Needed 400 times a year, this housing guides an electric press's 40 mm ram and ties the press to a machine plate against 10 kN of rearward thrust. All positions are from its rear face and the ram's axis. A 94.9 mm pilot, 3.5 high, enters the rear, with four M8 screws on a 115 circle at 45 degrees. The plate lies 54 off the axis: M8 threads at 12.5 and 95, 117 apart, a 6 mm dowel between the rear pair, and 12 mm keyways, 6 deep, at 95, starting 18 from the centre. Flanged bushes, 44 outside, seat at 24 and 103. Behind them lies a 67.85 stop washer with its buffer; ahead, a 71.9 wiper cap on four M3 screws, 63 circle. Opposite the plate sit an M10 x 1 breather (11.5), an M6 nipple (35) and a guide key (63): 19.95 plug, 39 rim seated at 37, two M4 screws 31 apart.

Nearly every face here locates something, so a casting would still be machined all over and would need a pattern. I mill feet and barrel from 6061-T6 billet, then turn the bores.

One 44 mm bore runs from 24 to 103 and takes both bushes, so they line up. Behind it the bore opens to 68 mm for washer and buffer. The barrel is 99 mm across.

Two feet, 140 mm wide, reach the plate. The rear one is 25 mm thick, enough for M8 threads 17.5 mm deep from behind; the front one is 20 mm. Two keys milled on the front foot, 12 wide and 5 high, take the thrust: 10 kN on two flanks of 44 x 4.5 mm is 25 MPa, so the M8 screws needn't work in shear. The plate faces, the rear face, the bores, the seats and the threads are masked when the rest is painted. The guide key has its own pocket from outside, with an O-ring seat under its rim.

The part in build123d (millimetres):

```python
"""Guide housing."""

import math
from build123d import *

EDGE = 0.5  # usual chamfer and lead-in
PITCH = {2.5: 0.45, 3: 0.5, 4: 0.7, 5: 0.8, 6: 1, 8: 1.25}
CLEAR = {2.5: 2.7, 3: 3.4, 4: 4.5, 5: 5.5, 8: 9}


def polar(radius, *angles):
    return [(radius * math.cos(math.radians(a)), radius * math.sin(math.radians(a))) for a in angles]


SQUARE = 100
SEAL_W, SEAL_DEEP, SEAL_EDGE = 1.9, 1.2, 0.3  # seat of the guide key's O-ring, 1.5 thick: 20% squeeze
MOTOR_PCD = 115
PILOT_D = 95
CORNER_SCREWS = polar(MOTOR_PCD / 2, 45, 135, 225, 315)  # M8
CORNER_TAP = 17.5
HOUSING_L = 105
BARREL_D = 99
REAR_FOOT_T, FRONT_FOOT_T = 25, 20
FOOT_L, FOOT_FACE, FOOT_BACK = 140, 54, 1  # face and back are measured from the centreline
PAD_W, PAD_H, PAD_L = 12, 5, 50  # the two keys on the front foot, round at their inner ends
MOUNT_SPAN = 117  # holes for M8
MOUNT_Z = (REAR_FOOT_T / 2, HOUSING_L - FRONT_FOOT_T / 2)
PIN_D, PIN_DEEP = 6, 12  # H7, for a dowel ISO 8734
PILOT_DEEP = 4
FRONT_BUFFER_T = 8
BUFFER_ROOM_D = 68
STOP_T = 4
SKIRT_L = 8
BREATHER_Z, BREATHER_THREAD, BREATHER_PITCH, BREATHER_TAP = 11.5, 10, 1, 9  # M10 x 1
BUSH_D = 44
BUSH_L = 26
BUSH_RIM_T = 2
BUSH_SEAT_EDGE = 2
NIPPLE_SEAT, NIPPLE_SEAT_D, NIPPLE_TAP, GREASE_D = 48.5, 12, 7.5, 3
KEY_Z, KEY_SEAT, KEY_POCKET_D, KEY_PLUG_D = 63, 37, 40, 20
KEY_SPAN = 31
KEY_TAP = 8.5
CAP_D = 72
CAP_SUNK = 2
CAP_SCREWS = polar(31.5, 45, 135, 225, 315)  # M3
M3_TAP = 7.5
X_STOP = PILOT_DEEP + SKIRT_L
X_BUSH = X_STOP + STOP_T + FRONT_BUFFER_T
X_CAP = HOUSING_L - CAP_SUNK
NIPPLE_Z = X_BUSH - BUSH_RIM_T + BUSH_L / 2
HOUSING_INSIDE = [(PILOT_D, 0, PILOT_DEEP), (BUFFER_ROOM_D, PILOT_DEEP, X_BUSH), (BUSH_D, X_BUSH, X_CAP, BUSH_SEAT_EDGE), (CAP_D, X_CAP, HOUSING_L, SEAL_EDGE)]


def contour(steps, inside=False):
    """The (diameter, z) corners of a stepped shaft or bore, with a chamfer on each corner that stands out."""
    way, points = 1 if inside else -1, []
    for k, (d, start, end, *given) in enumerate(steps):
        rear, front = given[0] if given and isinstance(given[0], tuple) else (given or [EDGE]) * 2
        rear *= k == 0 or way * (steps[k - 1][0] - d) > 0
        front *= k == len(steps) - 1 or way * (steps[k + 1][0] - d) > 0
        points += [(d + 2 * way * rear, start), (d, start + rear)] if rear else [(d, start)]
        points += [(d, end - front), (d + 2 * way * front, end)] if front else [(d, end)]
    return points


def half(points, to_axis=True):
    """Half of a round shape's section, on the XZ plane, from its (diameter, z) corners."""
    points = [(0, points[0][1]), *points, (0, points[-1][1])] if to_axis else points
    return Plane.XZ * Face(Wire.make_polygon([(d / 2, z) for d, z in points]))


def bore(steps):
    return half(contour(steps, inside=True))


def drill_depth(d, depth):
    """How deep a blind hole is drilled for that depth of thread."""
    return depth + 2.5 * PITCH[d]


def drilled(d, depth):
    """A blind hole with the point of a carbide drill, going down from z = 0."""
    with BuildPart(mode=Mode.PRIVATE) as hole:
        revolve(half([(d, 0), (d, -depth), (0.01, -depth - d / 2 / math.tan(math.radians(70)))]), Axis.Z)
    return hole.part


def tapped(d, depth):
    """A blind tapped hole going down from z = 0: the thread at its major diameter, and the tap drill beyond it."""
    core, deep = d - PITCH[d], drill_depth(d, depth)
    with BuildPart(mode=Mode.PRIVATE) as hole:
        revolve(half([(d, 0), (d, -depth), (core, -depth), (core, -deep), (0.01, -deep - core / 2 / math.tan(math.radians(70)))]), Axis.Z)
    return hole.part


def front_face(z, spots):
    return [Location((x, y, z)) for x, y in spots]


def rear_face(z, spots):
    return [Location((x, y, z), (180, 0, 0)) for x, y in spots]


def side_face(x, spots):
    """Places (z, y) on a face that looks away from the machine plate (x > 0) or toward it (x < 0)."""
    return [Location((x, y, z), (0, math.copysign(90, x), 0)) for z, y in spots]


MOUNT_HOLES = [(z, side * MOUNT_SPAN / 2) for z in MOUNT_Z for side in (1, -1)]
KEY_HOLES = [(KEY_Z + side * KEY_SPAN / 2, 0) for side in (1, -1)]

with BuildPart() as keys:
    with BuildSketch(Plane.YZ.offset(-FOOT_FACE)):
        for side in (1, -1):
            SlotCenterPoint((side * FOOT_L / 2, MOUNT_Z[1]), (side * (FOOT_L / 2 - PAD_L + PAD_W / 2), MOUNT_Z[1]), PAD_W)
    extrude(amount=-PAD_H)
    chamfer(keys.edges().group_by(Axis.X)[0], EDGE)
    Box(2 * SQUARE, FOOT_L, 2 * HOUSING_L, mode=Mode.INTERSECT)
with BuildPart() as housing:
    with BuildSketch() as rear_foot:
        Rectangle(SQUARE, SQUARE)
        with Locations((-FOOT_FACE, 0)):
            Rectangle(FOOT_FACE - FOOT_BACK, FOOT_L, align=(Align.MIN, Align.CENTER))
    extrude(amount=REAR_FOOT_T)
    Cylinder(BARREL_D / 2, HOUSING_L, align=(Align.CENTER, Align.CENTER, Align.MIN))
    with Locations((-FOOT_FACE, 0, MOUNT_Z[1])):
        Box(FOOT_FACE - FOOT_BACK, FOOT_L, FRONT_FOOT_T, align=(Align.MIN, Align.CENTER, Align.CENTER))
    add(keys.part)
    revolve(bore(HOUSING_INSIDE), Axis.Z, mode=Mode.SUBTRACT)
    with Locations(*side_face(-FOOT_FACE, MOUNT_HOLES)):
        Hole(CLEAR[8] / 2)
    with Locations(*side_face(-FOOT_FACE, [(MOUNT_Z[0], 0)])):
        add(drilled(PIN_D, PIN_DEEP), mode=Mode.SUBTRACT)
    with Locations(*rear_face(0, CORNER_SCREWS)):
        add(tapped(8, CORNER_TAP), mode=Mode.SUBTRACT)
    with Locations(*front_face(X_CAP, CAP_SCREWS)):
        add(tapped(3, M3_TAP), mode=Mode.SUBTRACT)
    with Locations(*side_face(SQUARE / 2, [(KEY_Z, 0)])):
        Hole(KEY_POCKET_D / 2, SQUARE / 2 - KEY_SEAT)
    with Locations(*side_face(KEY_SEAT, [(KEY_Z, 0)])):
        Hole(KEY_PLUG_D / 2 + SEAL_W, SEAL_DEEP)
    with Locations(*side_face(KEY_SEAT - SEAL_DEEP, [(KEY_Z, 0)])):
        CounterSinkHole(KEY_PLUG_D / 2, KEY_PLUG_D / 2 + SEAL_EDGE, KEY_SEAT, counter_sink_angle=90)
    with Locations(*side_face(KEY_SEAT, KEY_HOLES)):
        add(tapped(4, KEY_TAP), mode=Mode.SUBTRACT)
    with Locations(*side_face(SQUARE / 2, [(NIPPLE_Z, 0)])):
        Hole(NIPPLE_SEAT_D / 2, SQUARE / 2 - NIPPLE_SEAT)
        Hole(GREASE_D / 2, SQUARE / 2)
    with Locations(*side_face(NIPPLE_SEAT, [(NIPPLE_Z, 0)])):
        add(tapped(6, NIPPLE_TAP), mode=Mode.SUBTRACT)
    with Locations(*side_face(SQUARE / 2, [(BREATHER_Z, 0)])):
        Hole(BREATHER_THREAD / 2, BREATHER_TAP)
        Hole((BREATHER_THREAD - BREATHER_PITCH) / 2, SQUARE / 2)

result = housing.part
```
